- A dark window across the front of a patrol robot, which hides what is behind it but lets two night lamps shine out.
- Datum: floor under the robot's middle; distances forward, sideways and up, in mm.
- Nose panel: laps in front of the window's foot. Its edge is 240 up in the middle, 251 from 72 to 160 sideways, and rises to 322 at the sides. Its backing surface is 373 forward at 233 up, bowed there to a radius of 1,374.
- Deck: its front edge hangs ahead of the window's top, at 411 up.
- Side panels: begin 218 from the middle. From 317 up, their glazing stands 215 to 218 from the middle; its front edge is 316 forward at 324 up, and leans back 8°.
- Frame: two angle brackets at 110 each side, from 280 up, with 24 × 26 legs that lean back 8°.
- Lamps: 32 across, 58 each side, 302 up; their faces are 345 forward.
- Sun, rain and cleaning cloths.
- Annual quantity: 2,400.

The lamps need a clear material, the look a dark one, and the place one that stands sun and wiping. Tinted acrylic, 3 mm thick, does all three; it is more brittle than polycarbonate but scratches less.

The window leans back 8°, to match the brackets, and keeps the bow of the nose's backing surface, whose radius falls from 1,374 mm at the foot to 1,349 mm at the top. At each side it turns back through an 80 mm radius, gentle enough to form without marked thinning. It is bonded to the brackets, so no hole starts a crack.

It spans 217.4 mm to each side, which leaves a 0.6 mm seam to the side panels; its ends pass 0.4 mm ahead of their glazing. The foot, at 233 mm, reaches 7 mm behind the nose's lowest edge, and the top, at 414 mm, ends 3 mm above the deck's edge, so neither cut edge shows. In front of the lamps, at least 11 mm stays free.

A sheet formed over one simple tool needs only straight trimming.

The model, in FreeCAD:

```python
"""Visor. The origin is on the floor under the robot's middle; forward is -x."""

import FreeCAD as App
import Part
from FreeCAD import Vector
from math import cos, radians, tan

WALL = 3
SEAM = 0.6
LEAN = 8
SIDE_RIM_Y = 218
NOSE_BOW = 1400
VISOR_REACH, VISOR_LOW_Z, VISOR_TOP_Z, VISOR_CORNER = 373, 233, 414, (-322, 213, 324)
Z = Vector(0, 0, 1)


def slope(angle):
    return tan(radians(angle))


def block(x0, x1, y0, y1, z0, z1):
    return Part.makeBox(x1 - x0, y1 - y0, z1 - z0, Vector(x0, y0, z0))


def behind(origin, normal, inset=0):
    """All that lies at least inset behind the plane."""
    room = Part.makeBox(1300, 1300, 1300, Vector(-650, -650, -1300 - inset))
    room.Placement = App.Placement(origin, App.Rotation(Z, normal))
    return room


def flank(reach, crease_z, bow, inset):
    """A face of the body that looks forward: bowed in plan, leaning in above its crease."""
    tip = bow - inset / cos(radians(LEAN))
    height = 600 - crease_z
    return Part.makeCone(tip, tip - height * slope(LEAN), height, Vector(bow - reach, 0, crease_z))


VISOR = (VISOR_REACH + (VISOR_LOW_Z - 50) * slope(LEAN), 50, NOSE_BOW)


def visor_form(inset):
    form = block(-420, -290, -236, 236, VISOR_LOW_Z - 20, VISOR_TOP_Z + 20)
    form = form.common(flank(*VISOR, inset))
    x, y, z = VISOR_CORNER
    for side in (1, -1):
        form = form.common(behind(Vector(x, side * y, z), Vector(-1, side * 0.5, slope(LEAN)), inset))
    # The two upright edges where the bowed front meets the corner planes
    ridges = [e for e in form.Edges if e.BoundBox.ZLength > 200 and abs(e.CenterOfMass.y) < 200]
    return form.makeFillet(80 - inset, ridges)


visor = visor_form(0)
visor = visor.common(block(-420, -280, SEAM - SIDE_RIM_Y, SIDE_RIM_Y - SEAM, VISOR_LOW_Z, VISOR_TOP_Z))
visor = visor.cut(visor_form(WALL))

result = visor
Part.show(result)
```
